This part ends the travel of a robot's upper arm when control fails. A steel pin on the arm runs into it at either end of the swing.

Datum: the shoulder axis and the turret's machined face.

- Pin: 26 mm in diameter, on a 189 mm radius. It ends 6 mm from the turret's face; the arm's own face passes at 24 mm, and a raised rim on it at 20 mm.
- Between its two stopping positions the pin's centre leaves 97° of the circle free for this part.
- In the middle of that arc, on the same radius, the turret has an M8 thread, and 55 mm to each side of it a hole for a 16 mm dowel.
- Round each end of this part the turret has a recess 84 mm in diameter and 3 mm deep. At the lower end part of its wall stands higher than this part is thick.
- Energy: 1,000 J in the worst blow, with the arm at full stretch and full speed.
- Force: below 30 kN, to spare the castings.
- The arm may run on by 40 mm.
- 300 a year; replaced after a blow.

Something must collapse at each end while the middle stays put. A bowed plate does both: a ring at either end, a solid body on the two dowels between. It is 15 mm mild steel, which is ductile, laser-cut in one outline; dowel holes and counterbore are machined.

The rings are 68 mm outside with an 11 mm wall. One starts to fold at about 4 × (15 × 11² / 4 × 300 MPa) / 28.5 mm = 19 kN and stiffens as it flattens. I estimate 890 J over 36 mm, to be tested: about a tenth short of the worst blow. A stiffer ring is no cure: 890 J over 36 mm is 24.7 kN on average, so a steady rise from 19 kN ends at 2 × 24.7 − 19 = 30.4 kN, already over the limit. So I ask the drive's designer to bring the arm's top speed down by a tenth, from 175° to 157° a second, set in the motor's amplifier and not in the controller: the blow is then 0.9² × 1,000 J = 810 J. With the same rise the ring takes that in 33 mm, (19 + 29.6) / 2 × 33.3 = 810 J, and ends at 29.6 kN: so little under the limit that the test must measure the force too. The speed may go up again only with a ring that takes 1,000 J in a test.

The ring also needs room to spread. Each quarter of it spans 40.3 mm, so when flattened by 36 mm it is about 2 × √(40.3² − 10.5²) + 11 = 89 mm wide, and its middle has moved 18 mm toward the dowels. In the turret's 84 mm recess alone it would jam and could pass 30 kN. So I ask the turret's designer to widen each recess by a second one, 94 mm in diameter and down to the same floor, its centre on the same 189 mm radius but 18 mm nearer the dowels; at the lower end it must cut away the high wall too. Widened enough about its present centre, the lower recess would break through the turret's underside.

The 20 mm neck behind each ring lies up to 11 mm off the line of thrust. At the ring's final 29.6 kN it sees about 326 N m, and it folds only near 15 × 20² / 4 × 300 MPa = 450 N m, so the ring gives first. The dowels take the blow; the sunk M8 screw only holds the plate down.

Another weak point: the pin overlaps just 9 mm of the plate's thickness, so the ring may twist as it folds.

CAD program (build123d, mm):

```python
"""Shoulder fender."""

import math
from collections import namedtuple
from build123d import *

POINT = 140
Cut = namedtuple("Cut", "kind name side level spots steps cored pitch frame point", defaults=(0, 0, Location(), POINT))
CLEAR = {2.5: 2.9, 3: 3.4, 4: 4.5, 5: 5.5, 6: 6.6, 8: 9, 10: 11, 12: 13.5, 16: 17.5}
HEAD = {2.5: 4.5, 3: 5.5, 4: 7, 5: 8.5, 6: 10, 8: 13, 10: 16, 12: 18, 16: 24}  # ISO 4762


def polar(radius, angle, u=0, v=0):
    return u + radius * math.cos(math.radians(angle)), v + radius * math.sin(math.radians(angle))


def cleared(name, side, level, spots, size, depth, sunk=0):
    """Clearance holes for screws, counterbored if sunk."""
    return Cut("drill", name, side, level, spots, ((HEAD[size] + 1, sunk),) * bool(sunk) + ((CLEAR[size], depth),))


def reamed(name, side, level, spots, diameter, depth):
    return Cut("ream", name, side, level, spots, ((diameter, depth), (diameter - 0.2, depth + 1)))


SHOULDER = (150, 525)  # the shoulder axis: forward of the robot's waist axis, and above its mounting face
UPPER_ARM = 790
LIMITS = {"J1": (-170, 170), "J2": (-100, 160), "J3": (-85, 185), "J4": (-200, 200), "J5": (-180, 180), "J6": (-450, 450)}
BUFFER = 26
ARM_STOPS = [(39, 185), (0, UPPER_ARM - 125)]
STOP_MARGIN = 1.5  # degrees between a software limit and its stop
FENDER_THICK, FENDER_BODY, FENDER_DOWEL, SUNK_M8 = 15, 32, (16, 40), 8.5


class Fender:
    """A bowed plate on two dowels. The arm's pin, at reach from the axis, crushes the ring at either end just beyond the angles first and last."""

    def __init__(self, at, reach, first, last, ring, wall, neck, dowel_pitch, seat):
        self.ring, self.wall, self.neck, self.seat = ring, wall, neck, seat
        self.at, self.middle = at, (first + last) / 2 + 180
        half = 180 - (first - last) / 2 - math.degrees(2 * math.asin((BUFFER + ring) / 4 / reach)) - STOP_MARGIN
        self.rings = [polar(reach, -half), polar(reach, half)]
        self.body = [polar(reach, share * math.degrees(math.asin(dowel_pitch / 2 / reach))) for share in (-1, -0.5, 0, 0.5, 1)]
        self.dowels, self.screw = self.body[::4], [self.body[2]]

    def placed(self, spots):
        """Spots of the plate, on its casting."""
        return [polar(v, self.middle + 90, *polar(u, self.middle, *self.at)) for u, v in spots]


SHOULDER_FENDER = Fender(SHOULDER, math.hypot(*ARM_STOPS[0]), *(math.degrees(math.atan2(*ARM_STOPS[0][::-1])) - limit for limit in LIMITS["J2"]), ring=68, wall=11, neck=20, dowel_pitch=110, seat=84)


def seat(side, level, u=0, v=0):
    """A place on the face that looks toward side, with z pointing out of it."""
    k, point, normal = "XYZ".index(side[1]), [u, v], [0, 0, 0]
    point.insert(k, level)
    normal[k] = int(side[0] + "1")
    return Plane(point, x_dir=(0, 1, 0) if k == 0 else (1, 0, 0), z_dir=normal).location


def seats(side, level, spots):
    return [seat(side, level, *spot) for spot in spots]


def mouths(cut):
    return [cut.frame * place for place in seats(cut.side, cut.level, cut.spots)]


def across(axis, level):
    """The sketch plane square to an axis, with the other two axes as u and v."""
    return {"X": Plane.YZ.offset(level), "Y": Plane.XZ.offset(-level), "Z": Plane.XY.offset(level)}[axis]


def oblong(width, height, radius, at=(0, 0)):
    with BuildSketch() as sketch:
        with Locations(at):
            if not radius:
                Rectangle(width, height)
            elif width == height == 2 * radius:
                Circle(radius)
            elif 2 * radius == min(width, height):
                SlotOverall(max(width, height), 2 * radius, rotation=90 * (height > width))
            else:
                RectangleRounded(width, height, radius)
    return sketch.face()


def prism(face, axis, start, end, taper=0, edge=0, mode=Mode.ADD):
    """Extrudes a face along an axis, with draft, and rounds the edge of its far end."""
    face, way = across(axis, start) * face, seat("+" + axis, end - start).position
    with BuildPart() as block:
        extrude(face if face.normal_at().dot(way) > 0 else -face, way.length, taper=taper)
        if edge:
            fillet(block.faces().sort_by(Axis((0, 0, 0), way))[-1].edges(), edge)
    add(block.part, mode=mode)


def turn(points, places=(Location(),), mode=Mode.ADD):
    """Revolves a half section about z at each place."""
    round_body = revolve(Face(Wire.make_polygon([(radius, 0, z) for radius, z in points])), Axis.Z, mode=Mode.PRIVATE)
    with Locations(*places):
        add(round_body, mode=mode)


def machine(cuts):
    """Cuts the faces, pockets, bores and holes of a table."""
    for cut in cuts:
        if cut.kind in ("face", "pocket"):
            *size, depth = cut.steps[0]
            prism(oblong(*size, cut.spots[0]), cut.side[1], cut.level, cut.level - int(cut.side[0] + "1") * depth, mode=Mode.SUBTRACT)
            continue
        points, top = [(0, 0)], 0
        for diameter, depth, *lead in cut.steps:
            radius = diameter / 2
            points += [(radius + lead[0], -top), (radius, -top - lead[0])] if lead else [(radius, -top)]
            points.append((radius, -depth))
            top = depth
        point = 0 if cut.kind in ("bore", "plunge") or diameter > 25 else radius / math.tan(math.radians(cut.point / 2))
        turn(points + [(0, -top - point)], mouths(cut), Mode.SUBTRACT)


def make_plate(outline, thick, holes=(), cuts=()):
    """A flat piece; holes are (spots, diameter)."""
    with BuildPart() as piece:
        with BuildSketch():
            add(outline)
            for spots, diameter in holes:
                with Locations(*spots):
                    Circle(diameter / 2, mode=Mode.SUBTRACT)
        extrude(amount=thick)
        machine(cuts)
    return piece.part


def fender_cuts(fender):
    return [reamed("dowels", "+Z", FENDER_THICK, fender.dowels, FENDER_DOWEL[0], FENDER_THICK + 0.5), cleared("screw", "+Z", FENDER_THICK, fender.screw, 8, FENDER_THICK, SUNK_M8)]


fender = SHOULDER_FENDER
machined = True

with BuildSketch() as outline:
    for (first, last), width in ((fender.rings, fender.neck), (fender.dowels, FENDER_BODY)):
        SlotArc(Edge.make_three_point_arc(first, *fender.screw, last), width)
    with Locations(*fender.rings):
        Circle(fender.ring / 2)

result = make_plate(outline.face(), FENDER_THICK, [(fender.rings, fender.ring - 2 * fender.wall)], fender_cuts(fender) * machined)
```
